The upper end of a vibrating string needs a sharp, lasting edge. This small piece sits on the flat front of an instrument's neck and ends the sounding length there.

Datum: the neck's front face, on the string's centre line.

- The string's centre stands 5.9 mm in front of the face with 0.8 mm wire. Wires from 0.7 to 1.4 mm must seat without sideways play.
- Above this piece the string bends back by about 7°, so at 600 N of pull it presses with 75 N.
- The neck is tube, 31.75 mm wide with a 3 mm wall. It has two 4.5 mm holes, 7 mm either side of the string. M4 screws come through from inside and stand 5 mm out of the face.
- The wire slides over the piece during tuning and mustn't catch.
- Need: one a year.

A half cylinder gives the string one narrow line of contact and lets it bend back smoothly behind it. With a 12 mm diameter its crown stands 6 mm off the neck.

A 90° groove, 0.7 mm deep, runs round the middle. Both flanks touch any wire from 0.7 to 1.4 mm, so the string can't shift sideways, and an 0.8 mm wire comes to rest 5.9 mm off the neck. Cut on a lathe, the groove follows the curve, and the wire meets no corner as it slides.

The piece is therefore turned as a full round from 304, 28 mm long, and then milled to half. The flat lies on the neck. Two M4 threads, 7 mm either side of the string, take the screws from behind; the 5 mm of screw ends short of the 6 mm high crown. Steel resists the wire's wear better than brass or plastic would.

The model, in FreeCAD:

```python
"""String nut. The origin lies on the neck's front face at one end of the piece; z runs across the neck, the string crosses at z = 14, and the crown points to -Y."""

import FreeCAD as App
import Part
from FreeCAD import Vector

CHAMFER = 0.5
NUT_D, NUT_L, NUT_SCREW_X, NUT_GROOVE = 12, 28, 7, 0.7  # a half round; its 90 degree groove seats wire from 0.7 to 1.4
NUT_TAP_D = 4
Y = Vector(0, 1, 0)
SIDES = (-1, 1)

NUT_TAPS = [Vector(0, 0, NUT_L / 2 + s * NUT_SCREW_X) for s in SIDES]


def turned(*outline):
    """Half section of a round piece about z, from (diameter, z) corners."""
    points = [Vector(d / 2, 0, z) for d, z in outline]
    return Part.Face(Part.makePolygon(points + points[:1]))


section = turned(
    (0, 0),
    (NUT_D - 2 * CHAMFER, 0),
    (NUT_D, CHAMFER),
    (NUT_D, NUT_L / 2 - NUT_GROOVE),
    (NUT_D - 2 * NUT_GROOVE, NUT_L / 2),
    (NUT_D, NUT_L / 2 + NUT_GROOVE),
    (NUT_D, NUT_L - CHAMFER),
    (NUT_D - 2 * CHAMFER, NUT_L),
    (0, NUT_L),
)
nut = section.revolve(Vector(0, 0, 0), Vector(0, 0, -1), 180).removeSplitter()
for at in NUT_TAPS:
    nut = nut.cut(Part.makeCylinder(NUT_TAP_D / 2, NUT_D, at, -Y))

result = nut.removeSplitter()
Part.show(result)
```
